The axle joins a gearmotor to a mower's drive wheel and keeps the wheel's load off the motor. Datum: the motor's front face; distances run outward.

- Motor: boss to 2.5 mm; 8 mm shaft to 20 mm, with a 3 mm cross hole at 7.5 mm. Torque up to 5 N m, both ways.
- Housing: 21 mm bore, with ball bearings 12 x 21 x 5 mm at 12 to 17 and 32 to 37 mm; their inner rings are 14.9 mm outside. A lip seal for a 12 mm shaft lies at 40 to 47 mm.
- Wheel: steel hub from 52 to 64 mm, bore 12.06 mm with two flats 9.06 mm apart; then a 2 mm washer and an M8 nut, 9.2 mm high. A cap closes the space at 77 mm.
- Loads: 255 N across the axle at 56 mm, and 37 N sideways at the tread, 102.5 mm from the axis.
- Wet grass and fertiliser. 120,000 a year.

Bending decides the diameter. At the groove beside the outer bearing the wheel gives 255 × 19 = 4.8 N m and the side load 3.8 N m. On the groove's 11.5 mm that is 8,600 / 149 = 58 MPa, against at least 190 MPa yield for stainless 303. This grade also cuts freely, which counts at 120,000 a year, and needs no coating under the seal.

The motor's end is an 18 mm head, bored 8 mm for the shaft and drilled for a 3 mm pin. At 5 N m the pin's two shear planes carry 1.25 kN together. A 14.6 mm shoulder touches only the bearing's inner ring. A circlip in the groove, just outside the second bearing, keeps the axle from sliding inward.

Two milled flats, 9 mm apart, drive the hub, and their inner ends are the steps it is clamped against. The 12 mm part stops at 63.5 mm, half a millimetre inside the hub, so the nut presses on the hub and not on the axle.

CAD program (build123d, mm):

```python
"""Wheel axle; z runs outward along it, and the motor's front face, the brief's datum, lies at z = 130."""

import math
from build123d import *

MOTOR_Y = 130
BEARING_Y = (142, 162)
CIRCLIP_Y = 167
HUB_Y = 182
NUT_Y = 194
AXLE_D, AXLE_FLATS, AXLE_END, CROSS_PIN_Y = 12, 9, 206, 137.5
AXLE_NECK = NUT_Y - 0.5  # it ends inside the wheel's steel insert, so that the nut clamps this


def tan(degrees):
    return math.tan(math.radians(degrees))


def turns(corners):
    """Each corner with its radius, and the directions in which the outline comes and goes."""
    points = [Vector(c[0], c[1]) for c in corners]
    for k, c in enumerate(corners):
        yield points[k], c[2] if len(c) > 2 else 0, (points[k] - points[k - 1]).normalized(), (points[(k + 1) % len(points)] - points[k]).normalized()


def rim_edges(corners, z):
    arcs = []
    for p, r, come, go in turns(corners):
        p, half = p + Vector(0, 0, z), math.acos(max(-1, min(1, come.dot(go)))) / 2
        arcs.append((p - come * r * math.tan(half), p + (go - come).normalized() * r * (1 / math.cos(half) - 1), p + go * r * math.tan(half)) if r else (p,))
    edges = []
    for arc, following in zip(arcs, arcs[1:] + arcs[:1]):
        if len(arc) == 3:
            edges.append(Edge.make_three_point_arc(*arc))
        edges.append(Edge.make_line(arc[-1], following[0]))
    return edges


def outline(corners, z=0):
    return Wire(rim_edges(corners, z))


def turned(*profile):
    """A body of revolution about z from corners (r, z, radius)."""
    return Solid.revolve(Plane.XZ * Face(outline(profile)), 360, Axis.Z)


def peg(d, z0, z1, draft=0.6):
    """A round boss or hole of diameter d at z0 that narrows toward z1."""
    return turned((0, z0), (d / 2, z0), (d / 2 - tan(draft) * abs(z1 - z0), z1), (0, z1))


def cross_pin(d, x, z, y0, y1):
    return Solid.make_cylinder(d / 2, y1 - y0, Plane((x, y0, z), z_dir=(0, 1, 0)))


AXLE_HEAD, AXLE_BORE, AXLE_GROOVE, AXLE_THREAD = (18, MOTOR_Y + 3), (8, MOTOR_Y + 22), (11.5, 1.1), 8
AXLE_SHOULDER = (14.6, 0.6)  # it meets the inner ring only
SPRING_PIN_D = 3  # nominal diameter: that of the drilled hole

(head, start), (shoulder, step), r, neck, seat = AXLE_HEAD, AXLE_SHOULDER, AXLE_D / 2, AXLE_NECK, BEARING_Y[0]
with BuildPart() as axle:
    add(turned((0, start), (head / 2 - 0.5, start), (head / 2, start + 0.5), (head / 2, seat - step), (shoulder / 2, seat - step), (shoulder / 2, seat), (r, seat),
               (r, CIRCLIP_Y), (AXLE_GROOVE[0] / 2, CIRCLIP_Y), (AXLE_GROOVE[0] / 2, CIRCLIP_Y + AXLE_GROOVE[1]), (r, CIRCLIP_Y + AXLE_GROOVE[1]),
               (r, neck - 0.5), (r - 0.5, neck), (AXLE_THREAD / 2, neck), (AXLE_THREAD / 2, AXLE_END - 1), (AXLE_THREAD / 2 - 1, AXLE_END), (0, AXLE_END)))
    add(peg(AXLE_BORE[0], start, AXLE_BORE[1], 0), mode=Mode.SUBTRACT)
    with Locations(*[(0, side * (AXLE_FLATS / 2 + 2), HUB_Y + 15) for side in (-1, 1)]):
        Box(AXLE_D, 4, 30, mode=Mode.SUBTRACT)
    add(cross_pin(SPRING_PIN_D, 0, CROSS_PIN_Y, -head, head), mode=Mode.SUBTRACT)  # an ISO 8752 pin goes through the axle and the motor's shaft

result = axle.part
```
